This piece joins the foot of a monitor arm's pole to the jaw that grips the desk from below. Datum: the pole's axis, at the piece's underside, which lies on the desk pad.

- Three countersunk M5 screws come up through it on a 22 mm circle, at 60°, 180° and 300° from the direction of the desk's edge. Heads, 11.2 mm across, must be flush below.
- Above it is a pressed recess 6 mm deep. Its flat roof reaches 50 mm forwards and 42 mm to each side, with front corners of 37 mm radius.
- The jaw, 62 mm wide, bears on a face 35 mm behind the axis, from 58 to 84 mm down. Two M6 screws hold it, 67 mm down and 19 mm to each side.
- The clamp pulls down with 1.5 kN on the pole's axis.
- Nothing may stand more than 12 mm behind the jaw's face.

Indoor use; 100,000 a year.

The recess is 6 mm deep, so a 6 mm flange fills it and lies level with the base. An L of one thickness then does the whole job: blanked from S355, formed, and drilled, countersunk and tapped in one jig.

The leg's middle is 38 mm from the clamp's axis, so it bends under 1.5 kN × 38 mm = 57 N m. At 62 x 6 mm it is 1.7 times as stiff as a 5 mm leg, which matters because a springing leg uses up clamp travel. A bead 66 mm long and 2.5 mm deep stiffens it further and ends behind the jaw. The highest stress is at the bead's crown, level with the M6 holes: 57 N m over some 230 mm³, about 250 MPa, against a yield of 355.

The bead brings the depth behind the jaw's face to 8.5 mm. Six millimetres of steel gives the M6 screws six turns without nuts. The inner bend radius is 5 mm, close to one thickness.

The part in FreeCAD (millimetres):

```python
"""Clamp bracket."""

from math import cos, hypot, radians, sin, tan

import FreeCAD as App
import Part
from FreeCAD import Vector

M5 = 5
M6 = 6
M8 = 8
CLEAR = {M5: 5.5, M6: 6.6, M8: 9}
PLATE, PLATE_R = 6, 5
DESK_Z = 148
PAD_T = 1
CLAMP_W, CLAMP_CORNER = 62, 5
LEG_X, LEG_L = 35, 95
FLANGE_L, COUNTERSINK = 40, 11.2  # the bracket's flange under the base
BEAD_W, BEAD_DEPTH, BEAD_R, BEAD_TOP = 8, 2.5, 1.5, 14
BEAD_L = 66  # it ends behind the jaw
JAW_Z = 54
JAW_SCREW_Z, JAW_SCREW_YS = 28, (-19, 19)
FOOT_PCD = 22
BASE_Z = DESK_Z + PAD_T
FOOT_HOLES = [(FOOT_PCD / 2 * cos(radians(a)), FOOT_PCD / 2 * sin(radians(a))) for a in (60, 180, 300)]
LEG_HOLES = [(y, JAW_Z + JAW_SCREW_Z - BASE_Z) for y in JAW_SCREW_YS]


def tapered_slot(length, width, z, rise, slope):
    """A slot standing on z, its walls leaning in at slope degrees from the ground."""
    top = width / 2 - rise / tan(radians(slope))
    section = Part.Face(
        Part.makePolygon(
            [
                Vector(0, 0, z),
                Vector(0, width / 2, z),
                Vector(0, top, z + rise),
                Vector(0, 0, z + rise),
                Vector(0, 0, z),
            ]
        )
    )
    end = Vector((length - width) / 2, 0, 0)
    side = section.translated(-end).extrude(end * 2)
    cap = section.translated(end).revolve(end, Vector(0, 0, -1), 180)
    centre, axis = Vector(0, 0, 0), Vector(0, 0, 1)
    return side.multiFuse([cap, side.rotated(centre, axis, 180), cap.rotated(centre, axis, 180)])


def embossed(panel, foot, rise, slope, t, r):
    """A panel t thick on z = 0, raised within the slot foot; r is the inner radius of both bends."""
    length, width = foot
    reach = hypot(*panel)

    def hill(z, grow, top_r, foot_r):
        ground = Part.makeCylinder(reach, 2 * t, Vector(0, 0, z - 2 * t))
        solid = tapered_slot(length + 2 * grow, width + 2 * grow, z, rise, slope)
        solid = solid.fuse(ground).removeSplitter()
        crest = [e for e in solid.Edges if abs(e.CenterOfMass.z - z - rise) < 0.01]
        solid = solid.makeFillet(top_r, crest)
        # the fillet runs round the whole foot from the end of one straight side
        corner = Vector((length - width) / 2, width / 2 + grow, z)
        level = [e for e in solid.Edges if abs(e.CenterOfMass.z - z) < 0.01]
        start = min(level, key=lambda e: (e.valueAt(e.FirstParameter) - corner).Length)
        return solid.makeFillet(foot_r, [start])

    block = Part.makeBox(panel[0], panel[1], rise + t, Vector(-panel[0] / 2, -panel[1] / 2, 0))
    return block.common(hill(t, t * tan(radians(slope / 2)), r + t, r)).cut(hill(0, 0, r, r + t))


def form_clamp_bracket():
    outer_r = PLATE_R + PLATE
    leg = App.Placement(
        Vector(LEG_X, 0, -BEAD_TOP - BEAD_L / 2),
        App.Rotation(Vector(0, 0, 1), Vector(0, -1, 0), Vector(1, 0, 0)),
    )
    panel, bead = (BEAD_L + 3 * PLATE, BEAD_W + 3 * PLATE), (BEAD_L, BEAD_W)
    y = -CLAMP_W / 2
    bend_x = LEG_X - PLATE_R
    c = cos(radians(45))

    def line(x1, z1, x2, z2):
        return Part.makeLine(Vector(x1, y, z1), Vector(x2, y, z2))

    def bend(radius):
        return Part.Arc(
            Vector(bend_x, y, -PLATE_R + radius),
            Vector(bend_x + radius * c, y, -PLATE_R + radius * c),
            Vector(bend_x + radius, y, -PLATE_R),
        ).toShape()

    profile = Part.Wire(
        [
            line(-FLANGE_L, 0, bend_x, 0),
            bend(PLATE_R),
            line(LEG_X, -PLATE_R, LEG_X, -LEG_L),
            line(LEG_X, -LEG_L, LEG_X + PLATE, -LEG_L),
            line(LEG_X + PLATE, -LEG_L, LEG_X + PLATE, -PLATE_R),
            bend(outer_r),
            line(bend_x, PLATE, -FLANGE_L, PLATE),
            line(-FLANGE_L, PLATE, -FLANGE_L, 0),
        ]
    )
    bracket = Part.Face(profile).extrude(Vector(0, CLAMP_W, 0))

    corners = []
    for edge in bracket.Edges:
        box = edge.BoundBox
        at_flange_end = box.XMax < -FLANGE_L + 0.1 and box.ZLength > 1
        at_leg_end = box.ZMax < -LEG_L + 0.1 and box.XLength > 1
        if at_flange_end or at_leg_end:
            corners.append(edge)
    bracket = bracket.makeFillet(CLAMP_CORNER, corners)

    opening = Part.makeBox(panel[0], panel[1], PLATE, Vector(-panel[0] / 2, -panel[1] / 2, 0))
    opening.Placement = leg
    sheet = embossed(panel, bead, BEAD_DEPTH, 45, PLATE, BEAD_R)
    sheet.Placement = leg
    return bracket.cut(opening).fuse(sheet).removeSplitter()


holes = []
for x, y in FOOT_HOLES:
    holes.append(Part.makeCylinder(CLEAR[M5] / 2, PLATE, Vector(x, y, 0)))
    holes.append(Part.makeCone(COUNTERSINK / 2, 0, COUNTERSINK / 2, Vector(x, y, 0)))
for y, z in LEG_HOLES:
    holes.append(Part.makeCylinder(M6 / 2, LEG_X + 2 * PLATE, Vector(0, y, z), Vector(1, 0, 0)))

result = form_clamp_bracket()
for hole in holes:
    result = result.cut(hole)
result = result.removeSplitter()
Part.show(result)
```
